This closes the underside of a rotating camera pedestal and ties its housing to the pan bearing. Coordinates are in millimetres from the pan axis, y to the rear. The housing's open foot measures 178 across, from y = -54.5 to 88. It has M4 threads at (±62, -36), (±62, 81.5) and (0, 82), and 4 mm dowel holes at (±75, -38). A bearing hub with a 51.96 mm spigot comes from below and is held by four M4 screws on a 60 mm circle. Two worm drives stand inside on M4-threaded feet, at (±29.8, 40.5 and 55.5) and at (51.5 and 66.5, 2.2 and 61.8); each pushes sideways with up to 600 N. The joint carries 17.5 kg and 50 N m of tilt. The inside must breathe without letting in spray. We build 100 pedestals a year.

The hub and both worm drives are placed by this one plate, so their holes belong in one set-up. It is a laser-cut 6061 blank, faced to 10 mm, then bored and drilled from below.

The 52 mm bore centres the hub. The five housing screws and eight worm-drive screws come from underneath, in counterbores 4.4 mm deep. That leaves 5.6 mm of metal under the heads and a flush underside. Their 4.5 mm holes let a worm drive shift slightly on its M4 screws, so the pan worm's mesh can be set before they are tightened.

Tightened to about 2.5 kN each, a worm drive's four screws hold it by friction: 4 x 2.5 x 0.15 = 1.5 kN, against 600 N. The housing's five hold too: the tilt worm's 600 N comes back to them through its wheel, against 5 x 2.5 x 0.15 = 1.9 kN, and the 50 N m of tilt adds only some 200 N to the pull on any of them. But their play leaves the housing's place open at each fitting, and a hard knock could shift it, while the tilt wheel that it carries must meet the worm on this plate. Two dowels, pressed in holes 0.02 mm under size and 150 mm apart, locate the housing.

Three 3.5 mm holes near one side edge let the inside breathe. They face down, but splashes from below would still pass, so a watertight vent membrane must be stuck over them from within. The joints to the housing and to the hub have no gasket, and take sealant.

The model, in build123d:

```python
"""Pedestal floor."""

import math
from build123d import *

T95 = 9.53
CLEAR = {3: 3.4, 4: 4.5, 5: 5.5, 6: 6.6, 8: 9}
SINK = {3: (6.5, 3.3), 4: (8, 4.4), 5: (10, 5.4), 6: (11, 6.8)}  # counterbores for cap screws
TIGHT = 0.02
PAN_Y = 80
TILT_Y = 112
TILT_Z = 815
PED_Z = 692
PED_HALF = 89
PED_FRONT = -54.5
PED_BACK = 88
PED_FLOOR = 10
FLOOR_SCREWS = [(-62, -36), (62, -36), (-62, 81.5), (0, 82), (62, 81.5)]
FLOOR_DOWELS, BREATHER = [(-75, -38), (75, -38)], [(-68, y) for y in (0, 10, 20)]
WORM_C = 48
CHEEK_GAP = 50
CHEEK_FOOT = 7.5
TILT_GEAR_X = 59
HUB_PCD = 60


def sin(degrees):
    return math.sin(math.radians(degrees))


def cos(degrees):
    return math.cos(math.radians(degrees))


DOWN = (Align.CENTER, Align.CENTER, Align.MAX)


def outline(*corners):
    """A flat shape through corners (x, y) or (x, y, radius)."""
    with BuildSketch(mode=Mode.PRIVATE) as shape:
        with BuildLine():
            Polyline(*[c[:2] for c in corners], close=True)
        make_face()
        for x, y, radius in (c for c in corners if len(c) > 2 and c[2]):
            fillet(shape.vertices().sort_by_distance((x, y))[0], radius)
    face = shape.face()
    return Sketch([face if face.normal_at().Z > 0 else -face])


def drilled(diameter, depth):
    """A plain hole down from each of the current places."""
    Cylinder(diameter / 2, depth, align=DOWN, mode=Mode.SUBTRACT)


def sunk(size, depth):
    """A counterbored clearance hole for a cap screw."""
    drilled(CLEAR[size], depth)
    drilled(*SINK[size])


def circle_of(diameter, count=4, start=45):
    return [(diameter / 2 * cos(start + 360 * k / count), diameter / 2 * sin(start + 360 * k / count)) for k in range(count)]


def grid(along, across, middle=(0, 0)):
    return [(middle[0] + x * along / 2, middle[1] + y * across / 2) for x in (-1, 1) for y in (-1, 1)]


def level(points, z, down=False):
    """Places at height z, facing up or down."""
    return [Location((x, y, z), (180 * down, 0, 0)) for x, y in points]


def seat(diameter, depth):
    """A bearing's or seal's bore with its lead-in."""
    drilled(diameter, depth)
    Cone(diameter / 2, diameter / 2 + 0.5, 0.5, align=DOWN, mode=Mode.SUBTRACT)


TILT_AT = (TILT_Y - PAN_Y, TILT_Z - PED_Z)
CHEEK_MID = (CHEEK_GAP + T95) / 2
PAN_UNIT = Location((0, WORM_C, 0), (0, 0, 180))  # a worm unit's x runs along its worm, toward the pulleys
TILT_UNIT = Location((TILT_GEAR_X, TILT_AT[0], 0), (0, 0, -90))
CHEEK_SCREWS = [tuple((unit * Location(spot)).position)[:2] for unit in (PAN_UNIT, TILT_UNIT) for spot in grid(2 * CHEEK_MID, 2 * CHEEK_FOOT)]


def floor_shape():
    return outline((-PED_HALF, PED_FRONT, 5), (PED_HALF, PED_FRONT, 5), (PED_HALF, PED_BACK, 10), (-PED_HALF, PED_BACK, 10))


with BuildPart() as floor:
    with BuildSketch():
        add(floor_shape())
    extrude(amount=-PED_FLOOR)
    fillet(floor.edges().group_by(Axis.Z)[0], 2)
    with Locations(*level([(0, 0)], -PED_FLOOR, True)):
        seat(52, PED_FLOOR)
    with Locations(*circle_of(HUB_PCD)):
        Hole(CLEAR[4] / 2)
    with Locations(*level(FLOOR_SCREWS + CHEEK_SCREWS, -PED_FLOOR, True)):
        sunk(4, PED_FLOOR)
    for spots, size in ((FLOOR_DOWELS, 4 - TIGHT), (BREATHER, 3.5)):
        with Locations(*spots):
            Hole(size / 2)

result = floor.part
```
